A coil spring keeps the track of a fire robot tight by pushing the front idler forward. This bar is what the spring pushes against. There is one per track, so 80 a year.

- It lies across the track between two frame plates, whose inner faces are 100 apart. At each end a sleeve, 15.85 outside, comes through the plate and 4 into the bar, held by an M10 bolt.
- It must drop out downward once both sleeves are drawn.
- A screw shank of 15.85 slides through its middle, lengthwise to the robot.
- The spring's seat, 55 across, bears in front, and a 30 mm washer behind.
- The idler fork's cheeks, 74 apart inside, can come within 15 of the bar's axis.
- Worst load: 6.8 kN rearward, in reverse gear.

To drop out between the plates the bar may be no longer than their gap, so it is 99 long. Each end has a 16 pocket, 4 deep, for the sleeve and an M10 thread behind it.

It is turned from C45. The middle is 36 across and 73 long, to pass between the fork's cheeks; the ends step down to 24, which clears the cheeks when the fork is back.

Two milled flats, 30 apart, give seat and washer a square face. They are 58 long to take the 55 seat. The 16 hole between them is reamed, since the shank slides in it.

The weakest section is at that hole. 6.8 kN in the middle of a 105 span gives 179 N m, and with a section modulus of about 1660 mm³ that is 108 MPa, well inside C45's yield when cold.

CAD program (build123d, mm):

```python
"""Thrust bar."""

import math
from functools import cache
from build123d import *

SIDES = (1, -1)
SPIGOT_D = 16
CHEEK_IN = 37
FRAME_IN = 50
SLEEVE_SINK = 4
GUIDE_SPIGOT = 24
BAR_D = 36
BAR_AF = 30
BAR_FLAT = 58
DOWN = (Align.CENTER, Align.CENTER, Align.MAX)


def outline(*points, radius=0, bevel=False):
    """A face through corners (x, y) or (x, y, radius); with bevel the third number is a chamfer."""
    spots, runs = [Vector(p[0], p[1]) for p in points], []
    for k, p in enumerate(points):
        size, here = p[2] if len(p) > 2 else radius, spots[k]
        a, b = (spots[k - 1] - here).normalized(), (spots[(k + 1) % len(spots)] - here).normalized()
        half = math.radians(a.get_angle(b)) / 2
        back = size if bevel else size / math.tan(half)
        crown = [here + (a + b).normalized() * (size / math.sin(half) - size)] if size and not bevel else []
        runs.append([here + a * back, *crown, here + b * back] if size else [here])
    edges = []
    for run, following in zip(runs, runs[1:] + runs[:1]):
        if len(run) > 1:
            edges.append(Edge.make_three_point_arc(*run) if len(run) == 3 else Edge.make_line(*run))
        edges.append(Edge.make_line(run[-1], following[0]))
    face = Face(Wire(edges))
    return face if face.normal_at().Z > 0 else -face


def section(*points):
    """Half the section of a turned piece, through (diameter, z) or (diameter, z, chamfer)."""
    return Plane.XZ * outline(*[(p[0] / 2, *p[1:]) for p in points], bevel=True)


def holes(spots, d, depth=None, on=Plane.XY):
    """Holes square to a plane: right through, or down from it to a depth."""
    with Locations(on), Locations(*spots):
        if depth:
            Cylinder(d / 2, depth, align=DOWN, mode=Mode.SUBTRACT)
        else:
            Hole(d / 2)


def level(z):
    return Plane.XY.offset(z)


def under(z):
    return Plane((0, 0, z), (1, 0, 0), (0, 0, -1))


def cross_pin(steps, tapped=True, sunk=False):
    """A pin across the track: (diameter, half length) from the middle outward, with M10 and a sleeve's seat in both ends."""
    half = [p for (d, z), (smaller, _) in zip(steps, steps[1:]) for p in ((d, z, 0.5), (smaller, z))] + [(*steps[-1], 0.8), (0, steps[-1][1])]
    with BuildPart() as part:
        revolve(section(*half, *[(p[0], -p[1], *p[2:]) for p in half[::-1]]))
        for end in (level(steps[-1][1]), under(-steps[-1][1])):
            if tapped:
                holes([(0, 0)], 10, 26, end)
            if sunk:
                holes([(0, 0)], SPIGOT_D, SLEEVE_SINK, end)
    return part.part


TRUNNION_END = FRAME_IN - 0.5


def cross_drilled(blank, d):
    with BuildPart() as part:
        add(blank)
        holes([(0, 0)], d, on=Plane.YZ)
    return part.part


@cache
def make_thrust_bar():
    with BuildPart() as part:
        add(cross_drilled(cross_pin([(BAR_D, CHEEK_IN - 0.5), (GUIDE_SPIGOT, TRUNNION_END)], sunk=True), SPIGOT_D))
        with Locations(*[(s * (BAR_AF / 2 + 5), 0, 0) for s in SIDES]):  # faces for the spring's seat and the screw's washer
            Box(10, BAR_D, BAR_FLAT, mode=Mode.SUBTRACT)
    return part.part


result = make_thrust_bar()
```
